A cat toy must stop its turning lure exactly at one of four holes, and this part, one per toy and 60,000 a year, tells a light barrier when the lure is there. It sits on the lure's spindle (5.85 mm round with flats 4.4 mm apart, the lure pointing along the flats), and the shoulder under it is the datum: the lure's hub starts 1.3 mm above, and a fixed bearing tower ends 0.4 mm below and is 16 mm across from 2.7 mm down. The barrier's 3 mm gap is centred at radius 12.4 mm, open from 2 to 5.5 mm below the datum, and stands at 135° where the holes stand at ±56.8° and ±123.2°; the spindle turns at about 88 rpm, is braked at half speed, and hair and dust fall from above.

A disc with slots would leave the bearing open to dirt, so I make it a cup whose skirt hangs into the barrier and roofs the bearing. It is moulded in black ABS, which blocks the light.

The skirt is 1.2 mm thick at radius 12.4 mm, which leaves 0.9 mm on each side in the gap. It reaches 4.2 mm down: 2.2 mm into the gap and 1.3 mm off its floor. The top is also 1.2 mm, just under the 1.3 mm that the hub allows.

Each slot lies at 135° minus its hole's angle. That gives two opposite pairs, so the cup may go onto the flats either way round. The slots are 3.4 mm wide, or 16° at that radius, so that a lure braked from half speed at the slot's edge comes to rest near the middle of its hole. They are open at the bottom and run up past the top of the barrier, so nothing shades the beam and the tool needs no slides.

The part in build123d (millimetres):

```python
"""Index cup. It stands on z = 0 and sheds dirt past the bearing. A slot lies in the light barrier whenever the lure is in a hole."""

import math
from build123d import *

HOLE_X, HOLE_Y = 27.5, 42
HOLE_ANGLE = math.degrees(math.atan2(HOLE_Y, HOLE_X))
COVER_SCREWS = [(s * x, y) for x, y in ((15.1, 15.1), (21.4, -36)) for s in (-1, 1)]
SPINDLE_D = 6
FLATS, FLATS_PLAY = 4.4, 0.12  # the upper end takes index cup and lure hub only in line with each other
CUP_R = 12.4
CUP_T = 1.2
CUP_SKIRT = 4.2
CUP_SLOT, CUP_SLOT_H = 3.4, 3  # 16 degrees: braked from half speed at a slot's edge, the lure stops in the middle of its hole
INDEX_SCREW = COVER_SCREWS[0]  # it holds the sensor's board too
INDEX_ANGLE = math.degrees(math.atan2(INDEX_SCREW[1], INDEX_SCREW[0]))
UP = (Align.CENTER, Align.CENTER, Align.MIN)
CUT = Mode.SUBTRACT


def tan(degrees):
    return math.tan(math.radians(degrees))


def oblong(width, length, radius=0, at=(0, 0)):
    with BuildSketch() as outline:
        with Locations(at):
            RectangleRounded(width, length, radius) if radius else Rectangle(width, length)
    return outline.sketch


def prism(outline, z0, z1, draft=0, mode=Mode.ADD):
    """The outline stands at z0 and narrows towards z1."""
    face, way = outline.face(), Vector(0, 0, abs(z1 - z0))
    face = face if face.normal_at().Z > 0 else -face
    solid = Solid.extrude_taper(face, way, draft) if draft else Solid.extrude(face, way)
    add((solid if z1 > z0 else solid.mirror(Plane.XY)).moved(Location((0, 0, z0))), mode=mode)


def pillar(d, z0, z1, draft=0, mode=Mode.ADD):
    """A boss or hole that is d across at z0 and narrows towards z1."""
    height = abs(z1 - z0)
    with Locations(Location((0, 0, z0), (0 if z1 > z0 else 180, 0, 0))):
        if draft:
            Cone(d / 2, d / 2 - height * tan(draft), height, align=UP, mode=mode)
        else:
            Cylinder(d / 2, height, align=UP, mode=mode)


def flatted(play=0):
    """The section of the spindle's upper end."""
    with BuildSketch() as outline:
        Circle((SPINDLE_D - 0.15 + play) / 2)
        Rectangle(2 * SPINDLE_D, FLATS + play, mode=Mode.INTERSECT)
    return outline.sketch


def cup_slots(length):
    with BuildPart() as slots:
        for hole in (HOLE_ANGLE, -HOLE_ANGLE):
            prism(Rot(0, 0, INDEX_ANGLE - hole) * oblong(length, CUP_SLOT), -CUP_SKIRT, CUP_SLOT_H - CUP_SKIRT, 4)
    return slots.part


inner, outer = CUP_R - CUP_T / 2, CUP_R + CUP_T / 2
with BuildPart() as cup:
    pillar(2 * outer, -CUP_SKIRT, CUP_T, 1)
    fillet(cup.edges().group_by(Axis.Z)[-1], CUP_T + 0.8)
    with BuildPart(mode=CUT) as room:
        pillar(2 * inner, -CUP_SKIRT, 0, 1)
        fillet(room.edges().group_by(Axis.Z)[-1], 0.8)
    prism(flatted(FLATS_PLAY), 0, CUP_T, mode=CUT)
    prism(flatted(FLATS_PLAY + 0.6), 0, 0.4, 45, CUT)
    add(cup_slots(3 * outer), mode=CUT)

result = cup.part
```
